- Fixing point on the side of a lift column, where M10 screws hold the column's outer shell and, at the upper points, a handrail.
- Datum: the post's outer face and the screw's axis.
- Post: steel box tube, 5 mm wall. The axis lies 6 mm off the middle of its 60 mm face, whose corners are rounded by 6 mm.
- Shell: aluminium, 3 mm thick, its inner face 5 mm from the post.
- At the upper points the screw reaches 11 mm past the shell.
- Worst load: 36 N m from the handrail, tending to tip its socket off the shell.
- Four per column, so 400 a year.

Two things are missing at this point: support behind the thin shell and enough thread for an M10. One disc gives both. It is 5 mm thick, which fills the gap exactly, so that tightening the screw can't dent the shell.

Welded to the post and tapped together with it, the disc makes 10 mm of thread in place of the wall's 5. With a diameter of 30 mm the socket tips about an edge 15 mm from the screw, and 36 N m / 15 mm pulls with 2.4 kN, which that thread bears easily. The disc also stays on the flat of the post, clear of the rounded corner.

S235 welds to the post without fuss, and laser cutting gives disc and hole in one pass.

The model, in OpenSCAD:

```openscad
// Post boss.

$fn = 96;

COLUMN_W = 180;
SHELL_T = 3;
POST_Y = 62;
POST_W = 40;
BOSS_T = COLUMN_W / 2 - SHELL_T - POST_Y - POST_W / 2;
BOSS_D = 30;
BORE_D = 10;
eps = 0.01;

difference() {
    cylinder(d = BOSS_D, h = BOSS_T);
    translate([0, 0, -eps])
        cylinder(d = BORE_D, h = BOSS_T + 2 * eps);
}
```
